Piston of the oil damper that holds back a prosthetic knee. It has to:
- run in a 24 mm bore of hard-anodised aluminium, over a 41.7 mm stroke, for 3 million steps;
- hold 15 MPa from below, which is 6.8 kN;
- carry a bought seal: a PTFE ring, 24 outside, 22.1 inside and 2.3 wide, on an O-ring 19 × 1.8;
- fit the lower end of a 10 mm rod, which has an M6 × 1 stud 9 mm long below a flat shoulder 9.4 mm across, and leave no way for oil past the thread;
- reach no more than 10.1 mm below that shoulder, where at full stroke it would begin to cover the port in the bore's wall, the oil's only way to the flexion valve and the relief valve; the bore's floor follows at 13.7 mm.

Oil wets it all round. The yearly need is 400.

The piston rubs on hard anodising whenever the rod is pushed sideways, so I choose phosphor bronze, which runs well on it in oil. The outside is 23.92 mm: close enough to guide, with room for the bore's coating.

It is 10 mm long. That covers the whole stud, and at full stroke it stays 0.1 mm clear of the port and 3.7 mm off the floor. The seal's groove lies at mid length, 2.5 mm wide with a 19.1 mm root, so there is a guiding land on both sides. The rod's shoulder presses on the top face over about 41 mm², or 165 MPa at 6.8 kN, and the M6 thread only has to hold the return pull. Thread locker secures and seals it. Two 2.5 mm holes in the underside take a pin spanner. Thread, skirt and groove are turned in one chucking, so they run true to each other.

CAD program (FreeCAD, mm):

```python
"""Piston. Its underside is at z = 0; the rod's shoulder seats on its top face, at z = 10."""

import FreeCAD as App
import Part
from FreeCAD import Vector

PLAY = 0.04  # slip and running fits, taken off the shaft unless that is a standard part
BORE = 24
PISTON_FIT = BORE - 2 * PLAY  # leaves room for the hard anodising of the bore
PISTON_T = 10
ROD_THREAD = 6
GLIDE_GROOVE_D = 19.1
GLIDE_GROOVE_W = 2.5
POINT = 0.3  # a drill's point, in diameters


def groove(d, root, middle, width):
    """The ring that a square groove takes away."""
    base = Vector(0, 0, middle - width / 2)
    return Part.makeCylinder(d / 2 + 1, width, base).cut(Part.makeCylinder(root / 2, width, base))


def drilled(at, d, depth):
    """The solid that a drilled hole takes away, going up."""
    shank = Part.makeCylinder(d / 2, depth + 2, at - Vector(0, 0, 2))
    point = Part.makeCone(d / 2, 0, POINT * d, at + Vector(0, 0, depth))
    return shank.fuse(point)


piston = Part.makeCylinder(PISTON_FIT / 2, PISTON_T)
rims = [e for e in piston.Edges if isinstance(e.Curve, Part.Circle)]
piston = piston.makeChamfer(0.6, rims)
piston = piston.cut(groove(PISTON_FIT, GLIDE_GROOVE_D, PISTON_T / 2, GLIDE_GROOVE_W))
piston = piston.cut(Part.makeCylinder(ROD_THREAD / 2, PISTON_T + 2, Vector(0, 0, -1)))
for y in (-7.5, 7.5):  # for a pin spanner
    piston = piston.cut(drilled(Vector(0, y, 0), 2.5, 2.5))

result = piston.removeSplitter()
Part.show(result)
```
